Each corner of a 55 kg indoor robot rides on a swivel castor, and this part holds the castor to the chassis.

Take the stem's axis and the floor as datum. The castor has an M10 stem and a shoulder that seats 68 mm up; below that it sweeps a radius of 38 mm. The chassis plate's top is 24.8 mm up. The plate is cut away round the castor to a radius of 41 mm and lies only on the two inboard sides, at right angles to each other. It has an M5 thread on each of those sides, 70 mm from the stem. On the outboard sides a cover stands 40 mm from the stem.

When the robot is pushed over a corner, one castor takes the whole 540 N, up to 12 mm off the stem's axis. We need 240 a year.

The castor pushes up while the chassis hangs from the part, so it has to bridge from the stem to two sides of the plate. I make a pad over the castor with two legs at right angles, each bent down and out again to a foot. One laser-cut blank of 4.76 mm S235 gives all of it with four bends and no welding.

The legs stand 50 mm from the stem, 12 mm clear of the castor's sweep. They are 44 mm wide. The weakest section is at the foot's screw hole: half the load, 270 N, at 70 + 12 mm makes 22 N m on 145 mm³, or 153 MPa against a yield of 235. Each foot runs 18 mm past its screw, so its toe can bear against the plate.

The inner corner between the legs is rounded to 10 mm. The 5.5 mm foot holes are drilled after bending, so the bends' scatter doesn't move them. Powder coat keeps off mop water.

The model, in CadQuery:

```python
"""Castor bracket. A pad over the castor, on two legs at right angles."""

import cadquery as cq

PLATE = 4.76
CLEAR = {2.5: 2.9, 3: 3.4, 4: 4.5, 5: 5.5, 6: 6.6, 10: 11}
CHASSIS_Z = 20
FLOOR = CHASSIS_Z + PLATE
CASTOR_TOP = 68
CASTOR_FEET = ((70, 0), (0, 70))


def folded(plane, t, a):
    """Sheet of thickness t, bent down from the pad and out along the floor; the inside radius is t."""
    return (
        cq.Workplane(plane)
        .moveTo(0, CASTOR_TOP)
        .lineTo(50 - t, CASTOR_TOP)
        .tangentArcPoint((t, -t))
        .lineTo(50, FLOOR + 2 * t)
        .tangentArcPoint((2 * t, -2 * t))
        .lineTo(end, FLOOR)
        .lineTo(end, FLOOR + t)
        .lineTo(50 + 2 * t, FLOOR + t)
        .tangentArcPoint((-t, t))
        .lineTo(50 + t, CASTOR_TOP - t)
        .tangentArcPoint((-2 * t, 2 * t))
        .lineTo(0, CASTOR_TOP + t)
        .close()
        .extrude(a, both=True)
    )


h, top, end = 22, CASTOR_TOP + PLATE, CASTOR_FEET[0][0] + 18

# A third number rounds that corner
corners = [(-h, -h, 12), (end, -h, 4), (end, h, 4), (h, h, 10), (h, end, 4), (-h, end, 4)]
outline = cq.Workplane("XY").polyline([c[:2] for c in corners]).close().extrude(top)
for x, y, r in corners:
    outline = outline.edges(cq.selectors.NearestToPointSelector((x, y, top / 2))).fillet(r)

holes = (
    cq.Workplane("XY")
    .circle(CLEAR[10] / 2)
    .pushPoints(CASTOR_FEET)
    .circle(CLEAR[5] / 2)
    .extrude(top)
)

result = (
    cq.Workplane("XY", origin=(-h, -h, CASTOR_TOP))
    .box(3 * h, 3 * h, PLATE, centered=False)
    .union(folded("YZ", PLATE, h))
    .union(folded("XZ", PLATE, h))
    .intersect(outline)
    .cut(holes)
    .clean()
)
```
